This arm takes a powered knee's torque from its reducer to the shank of a leg brace.

Datum: knee axis on the reducer's flange; x toward the leg, y back, z up, knee straight.

- Flange: eight M6 on 32 mm, 14 mm centring bore.
- Fixed stops, 45 mm from the axis, in front and above: 20 mm buffers at x = −0.5 to 8.5, on 16 mm steel feet behind them. Travel 110 degrees; the feet stop the arm after 2 mm of squeeze.
- Shin frame on x = 8: M5 at y = −24.5, z = −53 and −67; 3 mm dowels at z = −45.5 and −74.5.
- Upright, 28 × 8 mm, at x = 4 to 12: slides, top at z = −26 to −106; M6 lock screw at z = −124.
- 6 × 3 mm sensor magnet on the axis.
- M3 fixings for a cover, a cable clamp, a strap and a plate that closes the slide.
- 40 Nm; 1,200 N along the upright.
- 23 a year.

One piece of 7075 holds flange, stops and slideway in fixed relation; bolted parts would add play at the knee. It is milled from plate in two set-ups, with a third for the strap's thread in its rear side.

The body is 8 mm thick. M6 heads sink into it and leave a 4 mm flange. At 40 Nm the eight screws share 40 / 0.016 = 2,500 N, about 310 N each.

Each lug's face lies 10 mm off the stop's radius, so it meets the buffer square. 40 Nm is 890 N there. Behind each lug a 6 mm dog stands 2 mm clear of the steel foot and takes over when the buffer has yielded.

The slideway is 28.1 mm wide and 8.1 deep, open toward the leg so that a cutter reaches it. Its floor is 4 mm thick; a 3 mm boss behind gives the lock screw 7 mm of thread. The walls widen at the mouth for the screws of the plate that closes it.

CAD program (build123d, mm):

```python
"""Output arm. Hub on the reducer's flange, a lug for each knee stop, lobe for the shin bridge, and the outer socket. The lugs' faces meet the buffers square to their radius, and the dogs behind them the posts' feet.
The reducer's flange lies at x = -101 here, so each x is 101 less than from the brief's datum; y and z are the same."""

import math
from build123d import *

KNEE_RANGE = 110
SHORTEN = 50
MID_X = -6.5  # the plane half-way between the uprights
CLEAR = {2: 2.4, 3: 3.4, 4: 4.5, 5: 5.5, 6: 6.6}  # ISO 273 clearance holes
DOWEL_PRESS = {3: 2.98, 4: 3.98}  # reamed for m6 dowels in the piece that keeps them; their other holes are slip fits
OUTPUT_X = -101  # face of the reducer's output flange
OUTPUT_PCD = 32
OUTPUT_PILOT = 14
STOP_R = 45
STOP_ANGLES = (180, 90)
STOP_D = 20
DOG, DOG_H = [(39, 10, 1), (49, 10, 1), (46, 19, 2), (36, 19, 2)], 6  # behind each lug of the arm, along its post's radius and off it; it meets the post's foot when the buffer has given 2
KNEE_COVER_SCREWS = [(-22, -17), (22, -17)]
ARM_FACE = -93
ARM_FLANGE = 4
ARM_HUB_R = 28
ARM_BACK = 17.5
ARM_END = -103
CLAMP_SCREWS = [(-41, -82), (-35, -97)]
CLAMP_NOSE_SCREW = (-20, -40)
BAR_T, OUTER_BAR_W, INNER_BAR_W, BAR_PLAY = 8, 28, 16, 0.1
BAR_X = 86.5  # each upright's middle from MID_X, where it slides
MOUTH_Z, CAP_H, CAP_T, CAP_FLANGE = -150, 36, 3, 7.5
BAR_TOP = -76
LOCK_Z = -124
CAP_SCREW_Z = (MOUTH_Z + 6, MOUTH_Z + CAP_H - 6)
SHIN_OUTER_SCREWS = [(-24.5, -53), (-24.5, -67)]
SHIN_OUTER_DOWELS = [(-24.5, -45.5), (-24.5, -74.5)]
INNER, OUTER = 1, -1


def trace(corners, closed):
    """Lines and arcs through corners (u, v) or (u, v, radius): a list of (start, heading, length, turn in radians)."""
    spots, count, bends = [complex(*c[:2]) for c in corners], len(corners), []
    for k, corner in enumerate(corners):
        before, after = spots[k] - spots[k - 1], spots[(k + 1) % count] - spots[k]
        end = not closed and k in (0, count - 1)
        turn = 0 if end else math.atan2((after / before).imag, (after / before).real)
        radius = corner[2] if len(corner) > 2 and abs(turn) > 0.002 else 0
        bends.append((radius, turn, radius * abs(math.tan(turn / 2))))
    steps = []
    for k in range(count if closed else count - 1):
        way = spots[(k + 1) % count] - spots[k]
        radius, turn, cut = bends[(k + 1) % count]
        straight, way = abs(way) - bends[k][2] - cut, way / abs(way)
        assert straight > -1e-6, f"the radii at {corners[k]} and the next corner overlap by {-straight:.2f}"
        if straight > 1e-6:
            steps.append((spots[k] + way * bends[k][2], way, straight, 0))
        if cut > 1e-9:
            steps.append((spots[(k + 1) % count] - way * cut, way, radius * abs(turn), turn))
    return steps


def on_step(step, s, right=0):
    """The point s along one step of a trace, and so far to its right."""
    start, way, length, turn = step
    swing = complex(math.cos(turn * s / length), math.sin(turn * s / length))
    spot = start + (way * (swing - 1) / 1j * length / turn if turn else way * s) - 1j * way * swing * right
    return spot.real, spot.imag


def trace_edges(steps, right=0):
    spots = [[on_step(step, step[2] * f, right) for f in (0, 0.5, 1)] for step in steps]
    return [Edge.make_three_point_arc(a, m, b) if step[3] else Edge.make_line(a, b) for step, (a, m, b) in zip(steps, spots)]


def rounded(corners):
    """The face within corners (u, v, radius)."""
    return Face(Wire(trace_edges(trace(corners, True))))


def disc(d, at=(0, 0)):
    return Pos(*at) * Face(Wire.make_circle(d / 2))


def polar(radius, angle):
    return radius * math.cos(math.radians(angle)), radius * math.sin(math.radians(angle))


def turned(spot, angle):
    spot = complex(*spot) * complex(*polar(1, angle))
    return spot.real, spot.imag


def mirrored(corners):
    return [(-u, v, radius) for u, v, radius in corners[::-1]]


def circle_of(pcd, count, first=0):
    return [polar(pcd / 2, first + 360 * k / count) for k in range(count)]


def seat(at, way):
    """A place whose z points along way: where a screw's head bears, and the side that the head is on."""
    return Plane(origin=at, z_dir=way).location


def on_x(x, spots, way):
    return [seat((x, *spot), (way, 0, 0)) for spot in spots]


def slab(x0, x1, face, mode=Mode.ADD):
    """Extrudes a face drawn in y and z from x0 to x1."""
    extrude(Plane.YZ.offset(x0) * face, amount=x1 - x0, dir=(1, 0, 0), mode=mode)


def posts(seats, d, depth, mode=Mode.ADD, above=0):
    """A cylinder under each seat."""
    add([place * Solid.make_cylinder(d / 2, depth + above, Plane.XY.offset(-depth)) for place in seats], mode=mode)


def holes(seats, d, depth, above=0):
    posts(seats, d, depth, Mode.SUBTRACT, above)


def side_x(side, distance):
    """x of what lies so far from the middle plane on the INNER or OUTER side."""
    return MID_X + side * distance


OUTPUT_BOLTS = circle_of(OUTPUT_PCD, 8, 22.5)


def bar_width(side):
    return INNER_BAR_W if side == INNER else OUTER_BAR_W


def channel_half(side):
    return (bar_width(side) + BAR_PLAY) / 2


def cap_seats(side):
    return on_x(side_x(side, BAR_X - BAR_T / 2 - BAR_PLAY - CAP_T), [(way * (bar_width(side) / 2 + 4), z) for way in (-1, 1) for z in CAP_SCREW_Z], -side)


def keeper_seat(side):
    return seat((side_x(side, BAR_X), bar_width(side) / 2 + CAP_FLANGE, sum(CAP_SCREW_Z) / 2), (0, 1, 0))


def lock_seat(side):
    """The end of the lock screw, with its dog point in the upright."""
    return seat((side_x(side, BAR_X + BAR_T / 2 + 9), 0, LOCK_Z), (side, 0, 0))


def socket_features(side, flange):
    """The channel that an upright slides in, with the threads for its cap and its lock screw."""
    floor, mouth, half = side_x(side, BAR_X + BAR_T / 2), side_x(side, BAR_X - BAR_T / 2 - BAR_PLAY), channel_half(side)
    slab(floor, mouth, rounded([(-half, MOUTH_Z - 1), (half, MOUTH_Z - 1), (half, BAR_TOP + SHORTEN, 3.5), (-half, BAR_TOP + SHORTEN, 3.5)]), Mode.SUBTRACT)
    holes(cap_seats(side), 3, CAP_T + flange)
    holes([lock_seat(side)], 6, 9)
    holes([keeper_seat(side)], 3, CAP_FLANGE)


def socket_walls(side, wall):
    """The outline of the channel's walls, which widen at the mouth for the cap."""
    half, wide, step = bar_width(side) / 2 + wall, bar_width(side) / 2 + CAP_FLANGE, MOUTH_Z + CAP_H
    right = [(wide, MOUTH_Z, 2), (wide, step, 2), (half, step + 8, 7), (half, BAR_TOP + SHORTEN + 3, 5)]
    return rounded(right + [(-y, z, r) for y, z, r in right[::-1]])


OUTPUT_SEATS = on_x(OUTPUT_X + ARM_FLANGE, OUTPUT_BOLTS, 1)
ARM_MOUTH = side_x(OUTER, BAR_X - BAR_T / 2 - BAR_PLAY)

hub, lug, wide, mouth = ARM_HUB_R, -STOP_D / 2, OUTER_BAR_W / 2 + CAP_FLANGE, CAP_SCREW_Z[1]
rear = [turned((along, lug), STOP_ANGLES[1] - KNEE_RANGE) for along in (STOP_R + 7, STOP_R - 11.5)]
with BuildPart() as arm:
    slab(OUTPUT_X, ARM_FACE, rounded([(ARM_BACK, mouth), (ARM_BACK, -38, 7), (39, -34.5, 5), (*rear[0], 2), (hub, rear[1][1], 6.5), (hub, hub, hub), (-hub, hub, hub), (-hub, lug, 6.5),
                                      (-STOP_R - 8, lug, 2), (-41, -34, 6.5), (-48, -44, 6), (-47, -88, 6), (-40, ARM_END, 3), (-wide, ARM_END, 6.5), (-wide, mouth)]))
    slab(OUTPUT_X, ARM_MOUTH, socket_walls(OUTER, ARM_BACK - OUTER_BAR_W / 2))
    slab(OUTPUT_X - DOG_H, OUTPUT_X, Rot(0, 0, STOP_ANGLES[0]) * rounded(DOG))
    slab(OUTPUT_X - DOG_H, OUTPUT_X, Rot(0, 0, STOP_ANGLES[1] - KNEE_RANGE + 180) * rounded(mirrored(DOG)))
    slab(OUTPUT_X - 3, OUTPUT_X, disc(OUTPUT_PILOT - 0.02))
    slab(OUTPUT_X - 3, OUTPUT_X, disc(14, (0, LOCK_Z)))
    socket_features(OUTER, ARM_MOUTH - OUTPUT_X)
    holes(OUTPUT_SEATS, CLEAR[6], ARM_FLANGE)
    holes(OUTPUT_SEATS, 10.5, 0, ARM_FACE - OUTPUT_X)
    holes(on_x(ARM_FACE, SHIN_OUTER_SCREWS, 1), 5, ARM_FACE - OUTPUT_X)
    holes(on_x(ARM_FACE, SHIN_OUTER_DOWELS, 1), DOWEL_PRESS[3], ARM_FACE - OUTPUT_X)
    holes(on_x(ARM_FACE, KNEE_COVER_SCREWS + [CLAMP_NOSE_SCREW], 1), 3, ARM_FACE - OUTPUT_X)
    holes(on_x(ARM_FACE, CLAMP_SCREWS, 1), CLEAR[3], ARM_FACE - OUTPUT_X)
    holes(on_x(ARM_FACE, [(0, 0)], 1), 6.1, 2)  # for the encoder's magnet

result = arm.part
```
